Background: a closed rover gearcase holds two toothed belts side by side. Each needs a roller that can be set from outside and then locked.

Requirements, with heights from the case floor:
- The roller is a 17 × 30 × 10 ball bearing. The belts lie at 1 to 10 and at 12 to 21 mm; one part should serve either.
- The cover's inner face is at 22 mm.
- One M4 × 25 cap screw, class 12.9, tightened to 4 N m, goes into an 11 mm deep thread in the floor.
- The only access is a 20 mm round port in the cover, centred on that screw.
- The roller must shift by about 6 mm in all.
- The belt presses on the roller with up to 500 N, and the setting must not slip.
- 20 pieces a year.

Turning an off-centre post about its own screw gives adjustment and clamping in one part. The screw hole lies 3 mm off the post's centre, so half a turn shifts the roller 6 mm.

I turn it from 7075-T6, then mill the holes. It is 21.8 mm long, 0.2 mm short of the cover. A 21 mm collar, 11.4 mm long, puts the roller level with the upper belt. Turned end for end, the part serves the lower one, so both ends have an 8 mm recess for the screw head.

A 3 mm hole takes a pin for turning it. Its far edge is 9 mm from the screw's axis, so it stays within the port at every angle.

At 4 N m the screw clamps with about 5 kN. With friction of 0.15 at a mean radius of 6 mm, that holds 4.5 N m; the belt's 500 N at 3 mm makes 1.5. Beside the recess, 1.5 mm of wall remains at the roller's seat, so the offset can't grow much.

CAD program (FreeCAD, mm):

```python
"""Eccentric. Through the cover's port, a pin in its small hole turns it to tension the belt, and its screw is clamped. It fits either way round, for the inner or the outer belt."""

import FreeCAD as App
import Part
from FreeCAD import Vector

CLEAR = {2: 2.4, 2.5: 2.9, 3: 3.4, 4: 4.5, 5: 5.5, 6: 6.6}
SEAT = 0.01
ROLLER = (17, 30, 10)
ECCENTRIC, ECCENTRIC_L, COLLAR_L, ECCENTRIC_SUNK = 3, 21.8, 11.4, 4.4  # half a turn changes the belt's way by 2.3


seat, collar = (ROLLER[0] + SEAT) / 2, ROLLER[0] / 2 + 2
eccentric = Part.makeCylinder(collar, COLLAR_L).fuse(
    Part.makeCylinder(seat, ECCENTRIC_L - COLLAR_L, Vector(0, 0, COLLAR_L))
).removeSplitter()
rims = [e for e in eccentric.Edges
        if abs(e.CenterOfMass.z) < 1e-3 or abs(e.CenterOfMass.z - ECCENTRIC_L) < 1e-3]
eccentric = eccentric.makeChamfer(0.3, rims)

cuts = [Part.makeCylinder(8 / 2, ECCENTRIC_SUNK, Vector(ECCENTRIC, 0, z))
        for z in (0, ECCENTRIC_L - ECCENTRIC_SUNK)]
for d, x in ((CLEAR[4], ECCENTRIC), (3, -4.5)):
    cuts.append(Part.makeCylinder(d / 2, ECCENTRIC_L + 2, Vector(x, 0, -1)))
for tool in cuts:
    eccentric = eccentric.cut(tool)

result = eccentric.removeSplitter()
Part.show(result)
```
